This arm joins a front and a rear wheel on one side of a 12 kg rover and swings on the body. Origin on the pivot axis in the arm's middle plane; y rearward, z up.

- Pivot: a 9.96 mm shaft along x with a 4 mm vertical cross hole at x 0, for a 4 x 30 shoulder screw that clamps the arm's height with an M3 nut; its shoulder is 29.9 long, so the arm must be higher than that here. A spring washer presses at x -5; the body's plate stands at x -10.
- Front: the steering unit's flat face at y -149, with M4 threads at x ±9.5 and 4 mm dowels at x ±3.5, standing out 4.5, all at z -4. Its motor, 22 mm across, lies above the arm from there back to y -99, with its axis at x 13.6, z 13.
- Rear: a strut 10 thick, front face at y 187, top at z -18, with clearance holes for M3 at x ±5.5, z -23.
- Stops: 8 mm sleeves at y ±16.6, z -18.8, to be met at 20 degrees of swing.
- Bonding: an M3 thread through the arm along x at y 168, z -19.5, for a spare earthing screw that holds nothing.

The rear wheel's top is at y 192, z -34. Either wheel, at y -170 or 192, may push up with 150 N. Outdoors; four a year.

The rear wheel sets the worst bending: 150 N at 192 mm. A bar 10 mm thick and about 13 high sees 24 N m at y 30, or 87 MPa. 7075 leaves plenty for harder knocks, and milling from plate suits four a year.

Round the pivot the arm grows to 30 mm high, because the 10 mm bore and the 4 mm cross hole both pass there. The underside beside it is flat at z -8. At 20 degrees of swing this flat lies against the stop sleeve, 22 mm from the axis.

Both ends widen to 26 mm for their screws. The front foot is 7 thick, with blind 4 mm holes for the dowels, so the screws need not carry shear. The rear block is 12 long, tapped M3, and a 3 mm lip above it sits on the strut's top and takes the upward load. Its underside at z -28 clears the wheel by 6 mm.

The part in build123d (millimetres):

```python
"""Rocker."""

from build123d import *

FRONT_Y = -170
REAR_Y = 192
PIVOT_Z = 172
SIDES = (1, -1)
LEAD = 0.3  # lead-in chamfer of seats and shaft ends
PITCH = {2: 0.4, 2.5: 0.45, 3: 0.5, 4: 0.7, 5: 0.8}
CLEAR = {2: 2.4, 2.5: 2.9, 3: 3.4, 4: 4.5}
PIVOT_BEARING = (10, 22, 6)
WHEEL_D = 138
AXLE_Z = WHEEL_D / 2
STRUT_T = 10
STRUT_TOP = 85
STRUT_SCREW = 5.5
STEER_Z = 163
STEER_BACK = 18
STEER_PLATE_T = 3
FOOT_DOWEL, FOOT_DOWEL_X = (4, 12), 3.5  # ISO 8734
ROCKER_T, ROCKER_BOSS, ROCKER_BOSS_W, ROCKER_LAND, ROCKER_END_W = 10, 15, 14, 8, 26
ROCKER_FOOT_T, ROCKER_FOOT_H, ROCKER_FOOT_SCREW, ROCKER_BLOCK_L, ROCKER_LIP = 7, 10, 9.5, 12, 3
ROCKER_NOSE = FRONT_Y + STEER_BACK + STEER_PLATE_T
ROCKER_TAIL = REAR_Y - STRUT_T / 2
BOND_SCREW = (168, -19.5)
CROSS_BOLT_D = 4
UP = (0, 0, 1)
RIGHT = (1, 0, 0)
BACK = (0, 1, 0)
FORE = (0, -1, 0)
UNDER = (Align.CENTER, Align.CENTER, Align.MAX)


def at(x, y, z, out=UP):
    """The place of a hole and of its screw; out points away from the work."""
    return Plane((x, y, z), z_dir=out).location


def outline(points, plane=Plane.XY):
    """A closed sketch through corners (u, v), or (u, v, radius) where they are rounded."""
    with BuildSketch() as flat:
        with BuildLine():
            Polyline(*[p[:2] for p in points], close=True)
        make_face()
        for p in points:
            if len(p) > 2:
                fillet(flat.vertices().sort_by_distance((*p[:2], 0))[0], p[2])
    face = flat.face()
    return plane * (face if face.normal_at().Z > 0 else -face)


def drill(places, d, depth):
    with Locations(*places):
        Cylinder(d / 2, depth, align=UNDER, mode=Mode.SUBTRACT)


def countersink(places, d, mouth):
    with Locations(*places):
        Cone(d / 2, mouth / 2, (mouth - d) / 2, align=UNDER, mode=Mode.SUBTRACT)


def seat(places, d, depth):
    drill(places, d, depth)
    countersink(places, d, d + 2 * LEAD)


def tap(places, size, depth):
    """A blind thread, with its core hole three pitches deeper."""
    drill(places, size, depth)
    drill(places, size - PITCH[size], depth + 3 * PITCH[size])


FOOT_HOLES = [(side * ROCKER_FOOT_SCREW, ROCKER_FOOT_H / 2) for side in SIDES]
FOOT_DOWEL_IN = (FOOT_DOWEL[1] - STEER_PLATE_T) / 2
ROCKER_SOLE = STEER_Z - PIVOT_Z
ROCKER_SEAT = AXLE_Z + STRUT_TOP - PIVOT_Z
ROCKER_FOOT_SCREWS = [at(x, ROCKER_NOSE + ROCKER_FOOT_T, ROCKER_SOLE + z, BACK) for x, z in FOOT_HOLES]
ROCKER_DOWELS = [at(side * FOOT_DOWEL_X, ROCKER_NOSE, ROCKER_SOLE + ROCKER_FOOT_H / 2, FORE) for side in SIDES]
ROCKER_TAIL_HOLES = [at(side * STRUT_SCREW, ROCKER_TAIL, ROCKER_SEAT - STRUT_T / 2, BACK) for side in SIDES]

flat, foot, block = ROCKER_BOSS_W / 2, ROCKER_NOSE + ROCKER_FOOT_T, ROCKER_TAIL - ROCKER_BLOCK_L
instep, top, sole = ROCKER_SOLE + ROCKER_FOOT_H, ROCKER_SEAT + ROCKER_LIP, ROCKER_SEAT - STRUT_T
side = [(ROCKER_NOSE, instep), (foot, instep), (-22, 6, 12), (-flat, ROCKER_BOSS, 3), (flat, ROCKER_BOSS, 3), (15, 7, 6), (block, top),
        (ROCKER_TAIL + STRUT_T, top), (ROCKER_TAIL + STRUT_T, ROCKER_SEAT), (ROCKER_TAIL, ROCKER_SEAT), (ROCKER_TAIL, sole), (block, sole),
        (30, -ROCKER_LAND), (14, -ROCKER_LAND, 6), (flat, -ROCKER_BOSS, 3), (-flat, -ROCKER_BOSS, 3), (-14, -ROCKER_LAND, 6), (-30, -ROCKER_LAND),
        (foot, ROCKER_SOLE), (ROCKER_NOSE, ROCKER_SOLE)]
wide, slim = ROCKER_END_W / 2, ROCKER_T / 2
plan = [(wide, ROCKER_NOSE), (wide, foot), (slim, foot), (slim, block), (wide, block), (wide, ROCKER_TAIL + STRUT_T)]
with BuildPart() as rocker:
    extrude(outline(side, Plane.YZ), wide, both=True)
    extrude(outline(plan + [(-x, y) for x, y in plan[::-1]]), 2 * ROCKER_BOSS, both=True, mode=Mode.INTERSECT)
    drill([at(slim, 0, 0, RIGHT)], PIVOT_BEARING[0], ROCKER_T)
    for way in SIDES:
        countersink([at(way * slim, 0, 0, (way, 0, 0))], PIVOT_BEARING[0], PIVOT_BEARING[0] + 2 * LEAD)
    drill([at(0, 0, ROCKER_BOSS)], CROSS_BOLT_D, 2 * ROCKER_BOSS)
    drill(ROCKER_FOOT_SCREWS, CLEAR[4], ROCKER_FOOT_T)
    seat(ROCKER_DOWELS, FOOT_DOWEL[0], FOOT_DOWEL_IN + 1)
    tap(ROCKER_TAIL_HOLES, 3, 7.5)
    drill([at(slim, *BOND_SCREW, RIGHT)], 3, ROCKER_T)

result = rocker.part
```
